- Gives a 0.35 kg indoor robot its grip on hard floors, tables and printed mats.
- Rim: 51.4 mm across, 7.4 mm wide, with a bead round the middle, 1.5 mm high and 2.4 mm wide.
- Rolling diameter when fitted: about 60 mm, which sets the robot's speed and height.
- The robot's frame is about 3.5 mm from its inner side.
- Each wheel carries about 1 N in use and 13.5 N when a hand presses down. The motor can give 0.08 N m, and the rim must not turn inside.
- Fitted and changed by pupils, without glue or tools. No marks on tables.

With only 1 N on each wheel, grip has to come from a soft material. Silicone gives it and doesn't mark. It is compression moulded, and soft enough to strip off the core that forms its inner groove.

The bore is 50.2 mm, 2.3 % under the rim. Stretching over the rim adds about 1 mm to the tread's diameter. A tread moulded at 60 mm would roll at about 61 mm, so it is moulded at 59 mm across. The groove's floor is moulded at 53.4 mm, and grows to about the bead's 54.4 mm on the rim.

The moulded section is 26 mm², and is stretched by 2.1 % on average. At an assumed modulus of 2 MPa it pulls with 1.1 N, so it presses on the rim with 2π x 1.1 = 7 N in all. With friction of 0.5 at 25.7 mm radius that holds about 0.09 N m, just more than the motor gives.

A groove 2.4 mm wide takes the rim's bead and stops the tyre from moving sideways. Above it 2.4 mm of silicone remains.

The tyre is 7.6 mm wide, so it covers the rim's edges. Its inner corners are bevelled to start it over the rim. The tread has 180 cross ribs, 0.4 mm high.

CAD program (FreeCAD, mm):

```python
"""Tyre, drawn as moulded, before it is stretched over the rim."""

import math

import FreeCAD as App
import Part
from FreeCAD import Vector

TYRE_D, TYRE_W, TYRE_EDGE, TYRE_GRIP = 60, 7.6, 0.8, 0.6  # the bore is moulded 2.3 % under the rim
TYRE_GROWTH = 0.5  # a side: the tread and the groove's floor are moulded so much under their fitted sizes
RIBS, RIB_H, RIB_W, RIB_L = 180, 0.4, 0.6, 6
RIM_D = 51.4
BEAD_H, BEAD_W = 1.5, 2.4

seat, crown = RIM_D / 2 - TYRE_GRIP, TYRE_D / 2 - TYRE_GROWTH - RIB_H
floor = seat + BEAD_H + TYRE_GRIP - TYRE_GROWTH
half = [
    (crown - TYRE_EDGE, TYRE_W / 2),
    (RIM_D / 2, TYRE_W / 2),
    (seat, TYRE_W / 2 - TYRE_EDGE),
    (seat, BEAD_W / 2),  # groove for the rim's bead
    (floor, BEAD_W / 2),
]
points = [Vector(r, 0, z) for r, z in half + [(r, -z) for r, z in reversed(half)]]

# rounded edges of the tread
shoulder = TYRE_W / 2 - TYRE_EDGE
bulge = TYRE_EDGE * math.sqrt(0.5)
top, bottom = Vector(crown, 0, shoulder), Vector(crown, 0, -shoulder)
top_arc = Part.Arc(top, Vector(crown - TYRE_EDGE + bulge, 0, shoulder + bulge), points[0])
bottom_arc = Part.Arc(points[-1], Vector(crown - TYRE_EDGE + bulge, 0, -shoulder - bulge), bottom)

section = Part.Wire(
    [top_arc.toShape()]
    + Part.makePolygon(points).Edges
    + [bottom_arc.toShape(), Part.LineSegment(bottom, top).toShape()]
)
tyre = Part.Face(section).revolve(Vector(0, 0, 0), Vector(0, 0, 1), 360)

rib = Part.makeBox(2 * RIB_H, RIB_W, RIB_L, Vector(crown - RIB_H, -RIB_W / 2, -RIB_L / 2))
ribs = [rib.rotated(Vector(0, 0, 0), Vector(0, 0, 1), i * 360 / RIBS) for i in range(RIBS)]
tyre = tyre.multiFuse(ribs).removeSplitter()

result = tyre
Part.show(result)
```
